Each driven wheel of a transport robot hangs on a trailing arm with a coil spring. We need the part that keeps the spring in line and ends the arm's swing both ways, at 5.7° up and 3.5° down.

Measure from the underside of the chassis plate, which is 4 mm thick and carries the part. The arm's pivot is 75 mm below it and 309 mm ahead of the part's axis. With the arm level, its spring seat lies from 78 to 84 mm below the plate. The seat has a 22 mm hole, and a polyurethane ring 36 × 22 × 6 mm on each face. The spring is 44 mm outside, of 3.4 mm wire.

The upper stop takes up to 300 N and the lower one 200 N. Arm and spring go in from below. Nothing may hang lower than 120 mm under the plate. Two per robot, 800 a year.

One turned steel rod can do all three jobs. It is 14 mm thick, which leaves 4 mm all round in the seat's hole. The seat and its rings move on an arc and use about 1.9 mm of that.

The rings meet their stops behind the rod, 320 mm from the pivot. Going up they travel 320 × sin 5.7° = 31.8 mm, so the upper stop must lie 78 − 6 − 31.8 = 40.2 mm below the plate. I make it a shoulder of 33 mm, wider than the ring's bore but inside the spring's 37.2 mm. Going down they travel 19.5 mm, so the rod ends 84 + 6 + 19.5 = 109.5 mm below the plate.

A fixed lower collar would keep the arm from going on. The end is therefore tapped M8, 18 mm deep, for a screw and a large washer that form the lower stop. At the top, a spigot 12 mm thick and 3 mm long centres the rod in the plate for welding.

The model, in CadQuery:

```python
"""Stop rod. It guides the spring; its shoulder is the bump stop, and the washer on its end the droop stop.

z points up from the rod's lower end, and the plate's underside lies at z = 109.5.
CASTER_H, SEAT_Z, ROD_BOTTOM and ROD_SHOULDER are heights above the floor, which is 150 below the plate's underside.
"""

import math
import cadquery as cq

AXLE_Y = -36
CASTER_H = 150
ARM_L = 210
PIVOT_Y = AXLE_Y + ARM_L
BUMP, DROOP = 21, 13
BUMP_SWING, DROOP_SWING = (round(math.degrees(math.asin(travel / ARM_L)), 1) for travel in (BUMP, DROOP))
SPRING_Y = -135
SEAT_Z = 72
SEAT_T = 6
ROD_D, ROD_SHOULDER_D, ROD_SPIGOT_D, ROD_SPIGOT_L, ROD_THREAD_L = 14, 33, 12, 3, 18
SEAT_HOLE = ROD_D + 8  # the seat's arc takes 1.9 of the 4 round the rod
RUBBER_T = 6
STOP_LEVER = PIVOT_Y - SPRING_Y + SEAT_HOLE / 2  # the buffers meet their stops behind the rod
ROD_BOTTOM = SEAT_Z - SEAT_T - RUBBER_T - round(STOP_LEVER * math.sin(math.radians(DROOP_SWING)), 1)
ROD_SHOULDER = SEAT_Z + RUBBER_T + round(STOP_LEVER * math.sin(math.radians(BUMP_SWING)), 1)

shoulder, top = ROD_SHOULDER - ROD_BOTTOM, CASTER_H - ROD_BOTTOM
end = top + ROD_SPIGOT_L
rod = (
    cq.Workplane("XZ")
    .polyline([(0, 0), (ROD_D / 2 - 0.8, 0), (ROD_D / 2, 0.8), (ROD_D / 2, shoulder), (ROD_SHOULDER_D / 2 - 0.3, shoulder), (ROD_SHOULDER_D / 2, shoulder + 0.3),
               (ROD_SHOULDER_D / 2, top), (ROD_SPIGOT_D / 2, top), (ROD_SPIGOT_D / 2, end - 0.5), (ROD_SPIGOT_D / 2 - 0.5, end), (0, end)])
    .close()
    .revolve(360, (0, 0, 0), (0, 1, 0))
    .cut(cq.Workplane("XY").circle(4).extrude(ROD_THREAD_L))
    .cut(cq.Workplane("XY").circle(3.4).extrude(ROD_THREAD_L + 4))
)

result = rod
```
